Battery electrodes pass below a small screw lift, and no grease may fall on them. This shelf closes the lift's lower end and carries its lower end stops. Measure from the screw's axis and the shelf's top face. The 12 mm screw ends 14 below that face, and turns free. At the end of its overrun the 24 mm ball nut comes down to 10 below the face, and then a little further as two urethane buffers give. These stand 20 to each side and have M4 studs 6 long.

The back plate's seat is 27 behind the axis, with a ledge over the shelf's top face; a 4 mm dowel hole and two M4 clearance holes, 9 to each side of it, lie 9.5 below that face. An M3 cover screw comes from the front, 24 ahead of the axis and 4 below the face. The drive can press with 540 N. 120 a year.

The shelf is both a cup and a stop, so I mill it from one 19 mm block of 6061, 50 x 51 in plan. The screw turns free here and needs no bearing, so the whole bore can serve as a blind well.

The well is 26 across and 16 deep. That leaves 1 mm round the nut when it dips in, 2 mm under the screw's end and a 3 mm floor. Around the screw it holds nearly 7 cm³ of grease, but the nut takes up 3.4 cm³ of that when it dips in 10 deep. More than 3.5 cm³ would then spill over, and less still as the buffers give, so the well must be wiped out before it holds 2 cm³, about 4 mm deep.

The buffers' threads lie 5 mm outside the well. If the drive presses with its full 540 N, 27 mm from the back plate, the moment is 14.6 N m. The two rear screws sit 9.5 above the lower edge and take about 770 N each, under a preload of some 3 kN. The dowel alone could carry the shear, at 43 MPa.

CAD program (FreeCAD, mm):

```python
"""Bottom shelf.

The origin lies on the screw's axis, in the shelf's underside; y runs up to the top face at 19, and z forward from the back plate.
"""

import FreeCAD as App
import Part
from FreeCAD import Vector

SEAT_Z = 11
X_BLOCK_H = 24
SLIDER_Z = (SEAT_Z + X_BLOCK_H, 60)
CARRIAGE_T = 15
CARRIAGE_Z = SLIDER_Z[1] + CARRIAGE_T
LIFT_HALF, LIFT_BACK_T, LIFT_TOP, LIFT_AXIS_Z, LIFT_FRONT = 25, 10, 130, 110, 134
SHELF_Y, SHELF_GROOVE = {"motor": (120, LIFT_TOP), "bearing": (70, 86), "bottom": (-69, -50)}, 2
SHELF_SCREW_X = 9
Z_BUFFER_X = 20
DRIP_WELL = 16
Z_NUT = dict(screw=12, body=24, length=27, flange=40, flats=26, thick=8, circle=32)
PITCH = {3: 0.5, 4: 0.7, 5: 0.8, 6: 1, 8: 1.25, 10: 1}
LEAD_IN = 0.4
PRESS = 0.02
EY, EZ = Vector(0, 1, 0), Vector(0, 0, 1)


def both(a, about=0):
    return (about - a, about + a)


def grid(xs, ys, zs):
    """All points with these coordinates; each may be one number or several."""
    xs, ys, zs = (v if hasattr(v, "__iter__") else (v,) for v in (xs, ys, zs))
    return [(x, y, z) for x in xs for y in ys for z in zs]


def middle(span):
    return (span[0] + span[1]) / 2


def size(span):
    return span[1] - span[0]


def drilled(shape, d, depth, way, mouths):
    for p in mouths:
        shape = shape.cut(Part.makeCylinder(d / 2, depth, Vector(*p), way))
    return shape


def tapped(shape, thread, depth, way, mouths):
    """A blind thread; the core hole runs two pitches further."""
    shape = drilled(shape, thread, depth, way, mouths)
    return drilled(shape, round(thread - PITCH[thread], 1), depth + 2 * PITCH[thread], way, mouths)


def seat(shape, d, depth, way, mouths):
    """A reamed hole with its lead-in; d is given PRESS under the pin's size, as the pin is pressed in."""
    shape = drilled(shape, d, depth, way, mouths)
    for p in mouths:
        shape = shape.cut(Part.makeCone(d / 2 + LEAD_IN, d / 2, LEAD_IN, Vector(*p), way))
    return shape


SHELF_Z = (CARRIAGE_Z + LIFT_BACK_T - LIFT_AXIS_Z, LIFT_FRONT - LIFT_AXIS_Z)
SHELF_ROOT = SHELF_Z[0] - SHELF_GROOVE
LIFT_COVER_SCREW_Y = (SHELF_Y["bottom"][1] - 4, middle(SHELF_Y["bearing"]))


def shelf(thick):
    """The blank of a lift shelf, with its two threads and its dowel's seat for the back plate."""
    blank = Part.makeBox(2 * LIFT_HALF, thick, SHELF_Z[1] - SHELF_ROOT, Vector(-LIFT_HALF, 0, SHELF_ROOT))
    front_corners = [
        e for e in blank.Edges
        if abs(abs(e.CenterOfMass.x) - LIFT_HALF) < 1e-5 and abs(e.CenterOfMass.z - SHELF_Z[1]) < 1e-5
    ]
    blank = blank.makeFillet(3, front_corners)
    blank = tapped(blank, 4, 10, EZ, grid(both(SHELF_SCREW_X), thick / 2, SHELF_ROOT))
    return seat(blank, 4 - PRESS, 7, EZ, [(0, thick / 2, SHELF_ROOT)])


thick = size(SHELF_Y["bottom"])
part = shelf(thick)
part = drilled(part, Z_NUT["body"] + 2, DRIP_WELL, -EY, [(0, thick, 0)])
part = tapped(part, 4, 8, -EY, grid(both(Z_BUFFER_X), thick, 0))
part = tapped(part, 3, 7, -EZ, [(0, LIFT_COVER_SCREW_Y[0] - SHELF_Y["bottom"][0], SHELF_Z[1])])

result = part.removeSplitter()
Part.show(result)
```
